The robot's upper arm twists 135° each way, and beyond that its cables would wind up. We need the fixed half of a hard stop, which must act no more than 5° past the range.

Datum: the front face of the reducer's flange, 72 mm across. A pilot of 52 mm stands 7 mm proud of it. Six M3 screws on a 64 mm circle hold the reducer, every 60°, with heads 3 mm high; longer ones may be used. A bracket turns 12 mm above the face. It carries a hardened 4 mm pin on the same 64 mm circle, whose end comes down to 4 mm above the face. In mid-range the pin stands halfway between two screws.

The joint can drive against the stop with its peak of 19 N m. 100 a year.

The pin already runs on the screws' circle, so a short arc on that circle, held by two of the reducer's own screws, is enough. It lies opposite the pin's middle position.

Its length sets the angle. The pin's half width takes 3.6° at this radius, so an arc of 37.4° to each side of its middle stops it at 180 − 37.4 − 3.6 = 139°, which is 4° past the range.

The thickness is 8 mm. The pin overlaps it by 4 mm, and the screw heads on top end 1 mm below the turning bracket. The arc's inner edge, at 52.4 mm diameter, lies round the pilot.

19 N m at 32 mm is 594 N. That is about 40 MPa averaged over the pin's width, though the round pin will first press itself a shallow seat, and about 90 MPa of shear in the more loaded M3 screw. The part is laser cut from aluminium 6061-T6 plate, its two 3.4 mm holes are drilled in a jig, and tumbling takes off the burrs near the cables.

CAD program (CadQuery, mm):

```python
"""Twist stop. It lies round the twist reducer's pilot, under two of its flange screws, and meets the pin in the roll bracket."""

import math
import cadquery as cq


def sind(angle):
    return math.sin(math.radians(angle))


def cosd(angle):
    return math.cos(math.radians(angle))


def ring_of(count, pcd, start=0):
    """Points evenly spaced on a bolt circle."""
    return [(pcd / 2 * cosd(start + 360 * k / count), pcd / 2 * sind(start + 360 * k / count)) for k in range(count)]


ARM_RANGE = dict(pitch=(-60, 150), roll=(0, 90), twist=(-135, 135), elbow=(-15, 135), turn=(-105, 105),
                 flex=(-90, 40), thumb=(44, 110), fingers=(0, 100))
SMALL = dict(name="Small", size=14, flange=72, pcd=64, pilot=52, output=45, output_pcd=36, wave=35, stack=8, brake=0.15,
             motor_nm=0.25, rated=5.4, peak=19, speed=150, grams=(200, 100, 30, 83, 33))
CUT_FIT = 0.4
OVERRUN = 4  # degrees past each end of the range
END_PIN_D = 4
TWIST_STOP_T, TWIST_STOP_SCREWS = 8, ring_of(6, SMALL["pcd"], -30)[:2]
CLEAR = {2: 2.4, 2.5: 2.9, 3: 3.4, 4: 4.5, 5: 5.5, 6: 6.6, 8: 9}


def stop_arc(inside, outside, pcd, span):
    """Part of a ring, centred on +x. A pin that starts from -x on that pitch circle meets its ends just past the joint's range."""
    half = 180 - span[1] - OVERRUN - math.degrees(math.asin(END_PIN_D / pcd))
    r_in, r_out = inside / 2, outside / 2
    x, y = cosd(half), sind(half)
    return (
        cq.Workplane("XY")
        .moveTo(r_in * x, -r_in * y)
        .lineTo(r_out * x, -r_out * y)
        .threePointArc((r_out, 0), (r_out * x, r_out * y))
        .lineTo(r_in * x, r_in * y)
        .threePointArc((r_in, 0), (r_in * x, -r_in * y))
        .close()
    )


inside = SMALL["pilot"] + CUT_FIT
stop = (
    stop_arc(inside, 2 * SMALL["pcd"] - inside, SMALL["pcd"], ARM_RANGE["twist"])
    .extrude(TWIST_STOP_T)
    .edges("|Z")
    .fillet(1)
    .faces(">Z")
    .workplane(origin=(0, 0, 0))
    .pushPoints(TWIST_STOP_SCREWS)
    .hole(CLEAR[3])
)

result = stop
```
